Behind the cabinet of a welding cart stand two 178 mm gas cylinders, 90 kg together. The panel between them and the machines closes the cabinet, keeps it square and anchors the cylinders. One a cart, 1,000 a year.

Datum: deck surface, centreline, front face of the panel.
- Side walls: their rear flanges meet the front face. M5 screws at 197.5 to each side, 159, 429 and 799 high. The walls are 829 high.
- Deck: M8 bolts 20 behind the face, 100 to each side.
- Two cylinder brackets, 410 wide: three M8 bolts each at 155 pitch, 83 and 749 high.
- Cylinders: centres 147 behind the face, 105 to each side.
- Two chains with snap hooks of 5 mm wire, 14 mm wide inside, hold the cylinders at heights at least 400 apart. Either may pull 220 N at each end.

The lower machine needs air between 390 and 712 high.

The chains need anchors outside the cylinders, whose outer sides lie 194 mm from the centre. Folding the panel's edges rearward gives two wings at 215 mm, and stiffens the sheet as well. So one piece of 2 mm mild steel does it all, laser cut, folded and powder coated.

The wings are 42 mm deep. Each has four 11 mm holes at 155 mm pitch, and the top and bottom ones are 465 mm apart. Only 6.5 mm of sheet lies behind each hole, so a snap hook fits round the edge. In shear that is 26 mm², or 8.5 MPa at 220 N.

A foot folded 35 mm rearward takes the deck bolts. The 270 x 322 mm window gives air and leaves an 80 mm post at each side, so the sheet still braces the cabinet against sway. The bracket bolts lie above and below the window, in 9.5 mm square holes for carriage bolts.

The part in CadQuery (millimetres):

```python
"""Back panel."""

import cadquery as cq

t = 2
bend_r = 2
relief = 2
edge_r = 4
corner = t + bend_r + relief  # a bend stops this far short of a corner
square_hole = 9.5
screw_hole = 6
deck_z = 131
base_w = 430
panel_l = 560
top_z = 960
flange = 37
window_z = 682
window_h = 322
window_cut = 27
fitting_pitch = 155
shelf_w = 356
wing, wing_top, wing_cut = 42, 938, 27
chain_x, chain_z, chain_pitch, chain_hole = -310, 428, 155, 11
back_window_w, back_foot, back_bolt_x, back_bolt_y, back_screw_zs = 270, 35, -300, 100, (290, 560, 930)
bracket_zs = (244, 910)
bracket_bolt = 30
outer_y = shelf_w / 2 + t
front_x = panel_l / 2
flange_y = outer_y + (flange - t) / 2  # the middle of a side panel's flange
fitting_xs = (-fitting_pitch, 0, fitting_pitch)
chain_zs = [chain_z + i * chain_pitch for i in range(4)]
back_holes = [(back_bolt_x, s * back_bolt_y) for s in (-1, 1)]

shoulder = wing_top - deck_z
top = top_z - deck_z
half_w = base_w / 2
web_w = base_w - 2 * corner
outer_r = bend_r + t

# the web and its two wings
panel = (
    cq.Workplane("XY", origin=(0, 0, corner))
    .moveTo(-wing, -half_w)
    .lineTo(-outer_r, -half_w)
    .tangentArcPoint((0, outer_r - half_w), relative=False)
    .lineTo(0, half_w - outer_r)
    .tangentArcPoint((-outer_r, half_w), relative=False)
    .lineTo(-wing, half_w)
    .lineTo(-wing, half_w - t)
    .lineTo(-outer_r, half_w - t)
    .tangentArcPoint((-t, half_w - outer_r), relative=False)
    .lineTo(-t, outer_r - half_w)
    .tangentArcPoint((-outer_r, t - half_w), relative=False)
    .lineTo(-wing, t - half_w)
    .close()
    .extrude(shoulder - corner)
)

# the wings reach down to the deck's level
wing_feet = (
    cq.Workplane("XY")
    .pushPoints([(-(wing + corner) / 2, s * (base_w - t) / 2) for s in (-1, 1)])
    .rect(wing - corner, t)
    .extrude(corner)
)
wing_slope = (
    cq.Workplane("XZ")
    .polyline([(-wing, shoulder - wing_cut), (-corner, shoulder), (-wing, shoulder)])
    .close()
    .extrude(base_w, both=True)
)
panel = panel.union(wing_feet).cut(wing_slope)

# the web's top, with 45 degree ends
rise = top - shoulder
head = (
    cq.Workplane("YZ")
    .polyline([
        (-web_w / 2, shoulder), (web_w / 2, shoulder),
        (web_w / 2 - rise, top), (rise - web_w / 2, top),
    ])
    .close()
    .extrude(-t)
)

# the foot, folded square to the web
foot = (
    cq.Workplane("XZ")
    .moveTo(-back_foot, 0)
    .lineTo(-outer_r, 0)
    .tangentArcPoint((0, outer_r), relative=False)
    .lineTo(0, corner)
    .lineTo(-t, corner)
    .lineTo(-t, outer_r)
    .tangentArcPoint((-outer_r, t), relative=False)
    .lineTo(-back_foot, t)
    .close()
    .extrude(web_w / 2, both=True)
)
panel = panel.union(head).union(foot)


def in_relief(edge):
    """The inside corners of the reliefs at the foot of the panel."""
    c = edge.Center()
    return abs(c.z - corner) < 0.1 and (abs(abs(c.y) - web_w / 2) < 0.1 or abs(c.x + corner) < 0.1)


panel = panel.edges().filter(in_relief).fillet(0.75 * relief)

window = (
    cq.Workplane("XY", origin=(0, 0, window_z - deck_z))
    .box(4 * t, back_window_w, window_h)
    .edges("|X").chamfer(window_cut)
    .edges("|X").fillet(edge_r)
)
bracket_holes = (
    cq.Workplane("YZ", origin=(0, 0, -deck_z))
    .pushPoints([(y, z - bracket_bolt) for y in fitting_xs for z in bracket_zs])
    .rect(square_hole, square_hole)
    .extrude(2 * t, both=True)
)
screw_holes = (
    cq.Workplane("YZ", origin=(0, 0, -deck_z))
    .pushPoints([(s * flange_y, z) for s in (-1, 1) for z in back_screw_zs])
    .circle(screw_hole / 2)
    .extrude(2 * t, both=True)
)
chain_holes = (
    cq.Workplane("XZ")
    .pushPoints([(chain_x + front_x, z - deck_z) for z in chain_zs])
    .circle(chain_hole / 2)
    .extrude(base_w, both=True)
)
foot_holes = (
    cq.Workplane("XY")
    .pushPoints([(x + front_x, y) for x, y in back_holes])
    .rect(square_hole, square_hole)
    .extrude(2 * t, both=True)
)

result = panel.cut(window).cut(bracket_holes).cut(screw_holes).cut(chain_holes).cut(foot_holes)
```
